A pair of these hold a 19 mm wide, 30 g camera between a quadcopter's two body plates, which are 28 mm apart and 2.5 mm thick. Each stands in a slot of 7.65 × 2.55 mm in either plate, and the slots put the pair's inner faces 23.1 mm apart if they are 2.5 mm thick. The camera's M2 side screws, with 2 mm spacers, lie 15.2 mm aft of the slots' centre and 0.6 mm below mid-height, and its tilt is set by hand. At full thrust the camera pulls with about 1 N; it flies outdoors, and 4,000 pieces are needed a year.

With about 1 N to carry, the slots settle more than the load does. I rout the cheek from 2.5 mm phenolic laminate, flat, with no bending or tooling.

Tabs of 7.6 mm enter both plates by 2.4 mm, just short of their outer faces. The shoulders are 28.08 mm apart, so the plates pinch them and the cheek needs no screws. A round relief of 2.4 mm at each tab's root lets the shoulders seat, because a cutter would otherwise leave a radius there.

The camera's screw sits in the round end of a 2.4 mm wide notch, with 4.2 mm of sheet behind it. Friction under the screw's head holds the tilt. The notch opens into a window that lightens the middle, and the rear edge bows out around the screw.

The part in CadQuery (millimetres):

```python
"""Tail cheek. Lies flat: x runs aft from its tabs, y up from the middle between the plates."""

import cadquery as cq

PLATE_T = 2.5
GAP = 28
M2_FREE = 2.4
TAB_L = 7.6
TAB_H = 2.4
CHEEK_H = GAP + 0.08  # the plates pinch its shoulders
CHEEK_TAB = [(TAB_L / 2, CHEEK_H / 2, 0), (TAB_L / 2, GAP / 2 + TAB_H, 0.5)]
CHEEK_HALF = [(20.6, 2, 5), (13.6, CHEEK_H / 2, 1), *CHEEK_TAB, *[(-x, y, r) for x, y, r in reversed(CHEEK_TAB)], (-8.8, CHEEK_H / 2, 0.6), (-1.4, 5, 5)]
CAMERA_AT, CAMERA_NOTCH_L = (15.2, -0.6), 6  # the screw's seat is the round end of a notch in the window's tip
CHEEK_WINDOW = [(7.1, -4, 1.3), (11.4, -4, 2), (*CAMERA_AT, 0), (7.1, 9, 1.3)]
RELIEF_D = 2.4


def outline(corners):
    """A plate through corners (x, y, radius), each rounded by its radius."""
    plate = cq.Workplane("XY").polyline([c[:2] for c in corners]).close().extrude(PLATE_T)
    for x, y, radius in corners:
        if radius:
            corner = cq.selectors.NearestToPointSelector((x, y, PLATE_T / 2))
            plate = plate.edges("|Z").edges(corner).fillet(radius)
    return plate


def above_and_below(half):
    """The corners of a half outline, and their mirror images in the x axis."""
    return [(x, -y, r) for x, y, r in reversed(half) if y] + half


side, window = outline(above_and_below(CHEEK_HALF)), outline(CHEEK_WINDOW)
cheek = (
    side.cut(window)
    .pushPoints([(CAMERA_AT[0] - (CAMERA_NOTCH_L - M2_FREE) / 2, CAMERA_AT[1])])
    .slot2D(CAMERA_NOTCH_L, M2_FREE)
    .cutBlind(PLATE_T)
    .rarray(TAB_L + RELIEF_D, CHEEK_H, 2, 2)  # lets the shoulders seat
    .circle(RELIEF_D / 2)
    .cutBlind(PLATE_T)
)

result = cheek
```
